Visitors will put cups on the robot's deck, so it gets a drained tray that sits in a closed drip pan and lifts out for cleaning. Measure from the pan's floor, which is flat over 225 × 365 mm. From there its sides rise at 27° from level to 310 × 450 at 22 mm, then go nearly upright, with 6 mm corner radii. The deck's surface is at 27.5 mm, and the tray shouldn't stand above it.

Whatever is spilt must run through into the pan at once, and a pen or coin should stay on top. Reckon with a few full cups, 2 kg in all, plus coffee and cleaning agents. It's in plain view. 60 a year.

Sixty a year suits a flat laser blank with four bends and no forming tool. I use 1.2 mm 5052, which bends to an inside radius equal to its thickness; powder coating guards it against coffee and cleaners.

The floor is about 230 × 370 mm and stands 6 mm above the pan's, where the pan measures about 248 × 388, so the sides hang clear of the pan's slopes. The sides are 43 mm long, rise at the same 27° and stiffen the thin floor, which sags about 2 mm with 2 kg on its middle. At the top the tray is about 309 × 449 and ends roughly 0.6 mm below the deck.

Holes of 5 mm at 18 mm pitch cover the floor, 12 by 20 of them, and three rows climb each side. Pens and coins stay on top, and liquid that lands on the sides runs through. If the tray's floor lay on the pan's, that would shut the floor's holes from below, and half a litre would stand about 6 mm deep over it until the pan is emptied. Raised by 6 mm, the floor has room for that half litre under it. More than that rises over it: 2 litres, every cup at once, would stand about 13 mm deep on the floor until the pan is emptied. The sides are mitred and their bends stop 1.5 mm short of each corner, so neighbouring sides don't foul when folded.

Four plastic feet stand on the pan's flat: nylon spacers tapped M4, 8 mm across and 6 mm long. A stainless M4 × 6 button-head screw holds each of them through one of the floor's corner holes, and ends 1.2 mm above the pan.

The rows on the sides lie 12, 26 and 38 mm from the bend, which leaves 2.7 mm of metal at the rim. Evenly spaced, the top row would lie at 40 mm and leave only 0.7 mm, less than the sheet's thickness. Left unrounded, the sides' upper corners would be bare 48° points, where hands reach in and only 0.3 mm from the pan's rounded corners. They are rounded to 3 mm in the blank, and keep 0.9 mm from the pan.

The rim is 0.6 mm below the deck and under 1 mm from the pan's wall, so fingers find no hold there to lift the tray out. Each short side therefore has a loop of 3 mm polyester cord through the two middle holes of its lowest row, tied on top. The sheet lies about 15 mm below the deck there, so the knot doesn't stand above it, and nearly 4 mm above the pan's slope, which leaves room for the cord.

The part in CadQuery (millimetres):

```python
"""Deck tray."""

import math
import cadquery as cq

BASE_TOP = 293
WAIST_MID = 428.5
DECK_TOP = 598
WELL, TRAY_SLOPE, TRAY_T, TRAY_HOLE, TRAY_PITCH = (318, 458), 27, 1.2, 5, 18  # the deck's opening, and the tray in it
PAN_T = 1.5
PAN_GAP = 2
TRAY_FOOT = 6  # screwed-on feet hold the tray's floor so far above the pan's
TRAY_R = 3  # upper corners of the sides
PLATE_T = 5
sin, cos = (lambda a, f=f: f(math.radians(a)) for f in (math.sin, math.cos))
DECK_PLATE_Z = 2 * WAIST_MID - BASE_TOP
SOLE_Z = DECK_PLATE_Z + PLATE_T
PAN = tuple(size - 2 * PAN_GAP for size in WELL)
TRAY_W, TRAY_L = (size - 2 * PAN_T - 2 for size in PAN)
TRAY_DEEP = DECK_TOP - SOLE_Z - PAN_T - TRAY_FOOT - 1
TRAY_SIDE = TRAY_DEEP / sin(TRAY_SLOPE) - 2
TRAY_FLOOR = (TRAY_W - 2 * TRAY_SIDE * cos(TRAY_SLOPE) - 2, TRAY_L - 2 * TRAY_SIDE * cos(TRAY_SLOPE) - 2)


def tray_side(length):
    """A sloping side in the flat, from the end of its bend."""
    flare = TRAY_SIDE * cos(TRAY_SLOPE)
    holes = [(u, v) for v, count in tray_rows(length) for u in row(count, TRAY_PITCH)]
    return (
        cq.Workplane("XY")
        .polyline([(-length / 2, 0), (length / 2, 0), (length / 2 + flare, TRAY_SIDE), (-length / 2 - flare, TRAY_SIDE)])
        .close()
        .pushPoints(holes)
        .circle(TRAY_HOLE / 2)
        .extrude(TRAY_T)
        .edges("|Z and >Y")
        .fillet(TRAY_R)
    )


def tray_rows(length):
    """Rows of holes on a side: (distance from the bend, count)."""
    return [(v, int((length + 2 * v * cos(TRAY_SLOPE) - 14) / TRAY_PITCH) + 1) for v in (12, 26, 38)]  # the lowest row's middle two take a cord loop on each short side


def row(count, pitch):
    return [(k - (count - 1) / 2) * pitch for k in range(count)]


TRAY_GRID = [(x, y) for x in row(12, TRAY_PITCH) for y in row(20, TRAY_PITCH)]  # the four corner holes take the feet's screws

tray = cq.Workplane("XY").rect(*TRAY_FLOOR).pushPoints(TRAY_GRID).circle(TRAY_HOLE / 2).extrude(TRAY_T)
for turn in (0, 90, 180, 270):
    length, out = TRAY_FLOOR[::-1] if turn % 180 else TRAY_FLOOR
    length -= 3  # corner relief
    bend = (
        cq.Workplane("XZ", origin=(0, 0, -1.5 * TRAY_T))
        .rect(length, TRAY_T)
        .revolve(TRAY_SLOPE, (0, 1.5 * TRAY_T, 0), (1, 1.5 * TRAY_T, 0))
    )
    side = tray_side(length).translate((0, 0, -2 * TRAY_T)).rotate((0, 0, 0), (1, 0, 0), TRAY_SLOPE)
    for piece in (bend, side):
        tray = tray.union(piece.translate((0, out / 2, 2 * TRAY_T)).rotate((0, 0, 0), (0, 0, 1), turn))

result = tray
```
